- Connects a pallet gripper to a robot's tool flange.
- Robot side: ISO 9409-1-50-4-M6, with a 63 mm rim, a 31.5 mm recess, four M6 threads on a 50 mm circle and a 6 mm dowel on the same circle.
- Gripper side: a flat bar whose near face is 61 mm from the flange. It has a round seat, 38 mm in diameter and 8 mm deep, with four M5 screws on a 28 mm circle, driven from the far side, and a 4 mm dowel on the same circle, midway between two screws and opposite the flange's dowel.
- A hose clip stands on the bar's near face. Its loop reaches to 10 mm from the stem's axis, over the last 14 mm before the bar.
- The gripper must keep its angle to the flange.
- Peak torque 34 N m about the axis; peak bending 98 N m.
- The screws on the robot side are driven from the gripper's side before the bar goes on.
- Oil mist, coolant; 400 a year.

Every face is round and on one axis, so the stem is turned from bar, of 42CrMo4, quenched and tempered. It is then nitrocarburised and oxidised against coolant.

At the robot, an 8 mm plate of 61 mm diameter has a spigot for the recess. The 38 mm body behind it passes the M6 heads with 1 mm to spare. At the far end a 38 mm foot, 8 mm thick, fills the bar's seat and is tapped for its screws. A dowel hole at each end fixes the angle.

Between them the stem narrows to a neck of 18 mm, which clears the hose clip by 1 mm and takes off more than 0.2 kg. It is the weakest section: the peak torque gives 16 × 34,000 / (π × 18³) = 30 MPa, and the peak bending 32 × 98,000 / (π × 18³) = 171 MPa. Together they make about 179 MPa, far under the steel's yield of about 650 MPa. Radii of 2.4 mm ease both ends of the neck. They end 11.4 mm from the axis, and the foot's threads begin at 11.5 mm, so larger ones would cut into them. The bending stress at the radii is still about 1.6 times as high, 1.6 × 171 = 274 MPa, and it reverses as the robot starts and stops. This steel endures 300 MPa or more of that, but C45 only about 250 MPa. A neck of 16 mm would bear about 366 MPa even with radii of 3 mm, more than either steel is sure to endure. Nickel can take away up to half of the endurance, so the stem isn't plated; nitrocarburising raises it. Foot and neck are turned in one chucking.

CAD program (build123d, mm):

```python
"""Gripper stem. The origin is the robot's wrist centre, 105 mm behind the flange's face, and z runs along the stem toward the gripper."""

import math
from collections import namedtuple
from build123d import *

FLANGE_X = 105  # wrist centre to the tool face
DRAFT, STOCK, LEAD = 1.5, 3, 0.5  # draft and machining stock of castings; lead-in of seats
FIT = 0.03
Thread = namedtuple("Thread", "pitch drill clear head key spot")  # ISO 4762 screws, class 12.9, fitted with thread locker, and their holes
METRIC = {3: Thread(0.5, 2.5, 3.4, 5.5, 2.5, 6.5), 4: Thread(0.7, 3.3, 4.5, 7, 3, 8), 5: Thread(0.8, 4.2, 5.5, 8.5, 4, 10), 6: Thread(1, 5, 6.6, 10, 5, 11),
          8: Thread(1.25, 6.8, 9, 13, 6, 15), 10: Thread(1.5, 8.5, 11, 16, 8, 18), 16: Thread(2, 14, 18, 24, 14, 32)}
TOOL_PCD = 50
TOOL_RECESS = 31.5
STEM_PLATE = 8
BAR_X = 166
STEM_D, STEM_NECK, STEM_FILLET, STEM_CONE = 38, 18, 2.4, (126, 134, 26)  # the cone runs from, to, and ends on a diameter; a larger fillet would cut into the foot's threads
STEM_FOOT, FOOT_PCD, FOOT_DOWEL = 8, 28, (4, 8)  # the stem's foot is let into the bar, drawn down by four screws and clocked by a dowel
SIDES = {"+X": Vector(1, 0, 0), "-X": Vector(-1, 0, 0), "+Y": Vector(0, 1, 0), "-Y": Vector(0, -1, 0), "+Z": Vector(0, 0, 1), "-Z": Vector(0, 0, -1)}
Flat = namedtuple("Flat", "name side level at size stock", defaults=[STOCK])  # an open face
Pocket = namedtuple("Pocket", "name side level at size r depth band turn", defaults=[0, 0])  # band: the stock round a cored window; turn: degrees about its middle
Seat = namedtuple("Seat", "name side level at d depth cored fit", defaults=[0, False])  # a bore; a fit has a lead-in
Holes = namedtuple("Holes", "name side level places d depth kind pitch", defaults=["drill", 0])  # drill, spot, ream or tap
BackFace = namedtuple("BackFace", "name side level at inner outer width")  # the far face of a flange, or of a bore if inner is 0
Slanted = namedtuple("Slanted", "frame holes")  # holes in a face that is square to no axis


def point(side, level, at=(0, 0)):
    u, v = at
    return Vector({"X": (level, u, v), "Y": (u, level, v), "Z": (u, v, level)}[side[1]])


def on(side, level, at=(0, 0)):
    """The place on a face, with z pointing out of it."""
    return Plane(point(side, level, at), x_dir=(0, 1, 0) if side[1] == "X" else (1, 0, 0), z_dir=SIDES[side]).location


def polar(r, angle, at=(0, 0)):
    return at[0] + r * math.cos(math.radians(angle)), at[1] + r * math.sin(math.radians(angle))


def ring(pcd, n, at=(0, 0), start=None):
    """A bolt circle; an even one straddles its first axis."""
    start = (0 if n % 2 else 180 / n) if start is None else start
    return [polar(pcd / 2, start + 360 * k / n, at) for k in range(n)]


def corners(size, at=(0, 0)):
    return [(at[0] + a * size[0] / 2, at[1] + b * size[1] / 2) for a, b in ((-1, -1), (1, -1), (1, 1), (-1, 1))]


def tapped(name, side, level, places, m, depth, pitch=0):
    return Holes(name, side, level, places, m, depth, "tap", pitch or METRIC[m].pitch)


def tap_drill(holes):
    coarse = METRIC.get(holes.d)
    return coarse.drill if coarse and coarse.pitch == holes.pitch else holes.d - holes.pitch


def ream_drill(holes):
    return round(holes.d - 0.2, 1)


def outline(points):
    """A face through (u, v), or (u, v, corner radius)."""
    with BuildSketch() as sketch:
        flat = [p[:2] for p in points]
        turning = sum(a[0] * b[1] - a[1] * b[0] for a, b in zip(flat, flat[1:] + flat[:1]))
        Polygon(*(flat if turning > 0 else flat[::-1]), align=None)
        for u, v, r in (p for p in points if len(p) == 3):
            fillet(sketch.vertices().sort_by_distance((u, v, 0))[0], r)
    return sketch.sketch


def rounded(size, r, at=(0, 0)):
    if 2 * r == size[1]:
        with BuildSketch() as slot, Locations(at):
            SlotOverall(*size)
        return slot.sketch
    return outline([(*p, r) for p in corners(size, at)])


def turned(profile):
    """A body of revolution about z through (diameter, z), or (diameter, z, corner radius)."""
    with BuildPart() as body:
        revolve(Plane.XZ * outline([(p[0] / 2, *p[1:]) for p in profile]), Axis.Z)
    return body.part


def drawn(face, axis, start, end, draft=DRAFT, edge=0):
    """An outline drawn along an axis with draft, its far edge rounded."""
    plane = {"X": Plane.YZ.offset(start), "Y": Plane.XZ.offset(-start), "Z": Plane.XY.offset(start)}[axis]
    way = SIDES[("+" if end > start else "-") + axis]
    with BuildPart() as body:
        extrude(plane * face, abs(end - start), dir=way)
        if draft:
            add(body.solid().draft(body.faces().sort_by(Axis((0, 0, 0), way))[1:-1], Plane(plane.origin, z_dir=way), draft), mode=Mode.REPLACE)
        if edge:
            fillet(body.faces().sort_by(Axis((0, 0, 0), way))[-1].edges(), edge)
    return body.part


def cutter(cut):
    """What one machined feature takes away."""
    if isinstance(cut, (Flat, Pocket)):
        out = 1 if cut.side[0] == "+" else -1
        if isinstance(cut, Flat):
            return [drawn(outline(corners(cut.size, cut.at)), cut.side[1], cut.level, cut.level + out * (cut.stock + 1), 0)]
        return [drawn(Pos(*cut.at) * Rot(0, 0, cut.turn) * rounded(cut.size, cut.r), cut.side[1], cut.level, cut.level - out * cut.depth, 0)]
    if isinstance(cut, Slanted):
        return [cut.frame * hole for hole in cutter(cut.holes)]
    if isinstance(cut, BackFace):
        return [on(cut.side, cut.level, cut.at) * turned([(cut.inner, 0), (cut.outer, 0), (cut.outer, -cut.width), (cut.inner, -cut.width)])]
    if isinstance(cut, Seat):
        mouth = [(cut.d + 2 * LEAD, 0), (cut.d, -LEAD)] if cut.fit else [(cut.d, 0)]
        return [on(cut.side, cut.level, cut.at) * turned([(0, 0), *mouth, (cut.d, -cut.depth), (0, -cut.depth)])]
    floor = [(0, -cut.depth)]
    if cut.kind in ("tap", "ream"):
        pilot, deep = (tap_drill(cut), cut.depth + 2 * cut.pitch) if cut.kind == "tap" else (ream_drill(cut), cut.depth + 1)
        floor = [(pilot, -cut.depth), (pilot, -deep), (0, -deep - pilot / 2 * math.tan(math.radians(20)))]
    hole = turned([(0, 0), (cut.d, 0), (cut.d, -cut.depth), *floor])
    return [on(cut.side, cut.level, at) * hole for at in cut.places]


def machine(cuts):
    """Takes the features from the part that is being built, one after another."""
    for cut in cuts:
        add(cutter(cut), mode=Mode.SUBTRACT)


Round = namedtuple("Round", "outside inside")


def contour(steps, inside=False):
    """The profile along the steps, with every standing edge chamfered. A fourth number ends a step on another diameter."""
    out, sign = [], -1 if inside else 1
    for k, (d, z0, z1, *cone) in enumerate(steps):
        before = out[-1][0] if out else -sign * math.inf
        after = steps[k + 1][0] if k + 1 < len(steps) else -sign * math.inf
        if cone or not d:
            out += [(d, z0), (cone[0] if cone else d, z1)]
            continue
        edge = d - sign * 2 * LEAD
        out += [(edge, z0), (d, z0 + LEAD)] if sign * (d - before) > 1 else [(d, z0)]
        out += [(d, z1 - LEAD), (edge, z1)] if sign * (d - after) > 1 else [(d, z1)]
    return [p for k, p in enumerate(out) if not k or p != out[k - 1]]


def blank(shape):
    inside = shape.inside or [(0, shape.outside[0][1], shape.outside[-1][2])]
    profile = contour(shape.outside) + contour(inside, True)[::-1]
    return turned(profile)


TOOL_DOWEL = polar(TOOL_PCD / 2, 90)
STEM_SEAT = FLANGE_X + STEM_PLATE
STEM_END = BAR_X + STEM_FOOT
FOOT_SCREWS = ring(FOOT_PCD, 4)
FOOT_PIN = (0, -FOOT_PCD / 2)
# 42CrMo4, quenched and tempered, then nitrocarburised and oxidised; plating would weaken the neck
STEM = Round([(TOOL_RECESS - FIT, FLANGE_X - 4, FLANGE_X), (61, FLANGE_X, STEM_SEAT), (STEM_D - FIT, STEM_SEAT, STEM_END)], [])
STEM_WAIST = [(STEM_D, STEM_CONE[0]), (STEM_CONE[2], STEM_CONE[1]), (STEM_NECK, STEM_CONE[1], STEM_FILLET), (STEM_NECK, BAR_X, STEM_FILLET), (STEM_D, BAR_X)]
STEM_CUTS = [Holes("Screw holes", "-Z", FLANGE_X, ring(TOOL_PCD, 4), METRIC[6].clear, STEM_PLATE + 1), Holes("Dowel hole", "-Z", FLANGE_X, [TOOL_DOWEL], 6, 4.5, "ream"),
             tapped("Foot screws", "+Z", STEM_END, FOOT_SCREWS, 5, STEM_FOOT + 2), Holes("Foot dowel", "+Z", STEM_END, [FOOT_PIN], FOOT_DOWEL[0], FOOT_DOWEL[1] / 2, "ream")]

with BuildPart() as stem:
    add(blank(STEM))
    add(turned(STEM_WAIST), mode=Mode.SUBTRACT)
    machine(STEM_CUTS)

result = stem.part
```
